Every tool must show its rating for life: force, pressure and serial number, in a text block about 80 x 30 mm, read from the front.

It goes on the black steel barrel of a hydraulic cylinder, 100 mm in diameter. Counting from the underside of the barrel's flange, the smooth part runs from 11 to 56 mm in height. The back is taken by a hose port, so stay within 130° centred on the front. The barrel must not be drilled, as it holds oil at 700 bar.

Expect hydraulic oil, cutting oil, wiping with rags and knocks in a tool chest. The surface swells by well under 0.1 mm under pressure. Annual quantity 2,000.

With no holes allowed, the label is glued, so it has to lie flat on the curve by itself. Aluminium foil, 1050-H14, 0.3 mm thick, takes the roll and stands oil and wiping better than paper. It is laser cut, rolled to the barrel's 50 mm radius and painted dark. This is the blank; the text is still to be added.

Rolling it first means that the glue does not have to hold a springy sheet down at its ends.

It is 36 mm high, which holds the 30 mm text block with a border and leaves 9 mm of the smooth height free for placing it. It spans 106°: 50 mm × 1.85 rad = 92.5 mm along the curve, enough for 80 mm of text and well short of the hose port.

The model, in OpenSCAD:

```openscad
// Label: z = 0 at its lower edge, which sits 18 mm above the underside of the barrel's flange; +X is the front.

$fn = 360;

CYLINDER_D = 100;
LABEL_H = 36;
LABEL_T = 0.3;
LABEL_ANGLE = 106;

module label() {
    rotate([0, 0, -LABEL_ANGLE / 2])
        rotate_extrude(angle = LABEL_ANGLE)
            translate([CYLINDER_D / 2, 0])
                square([LABEL_T, LABEL_H]);
}

label();
```
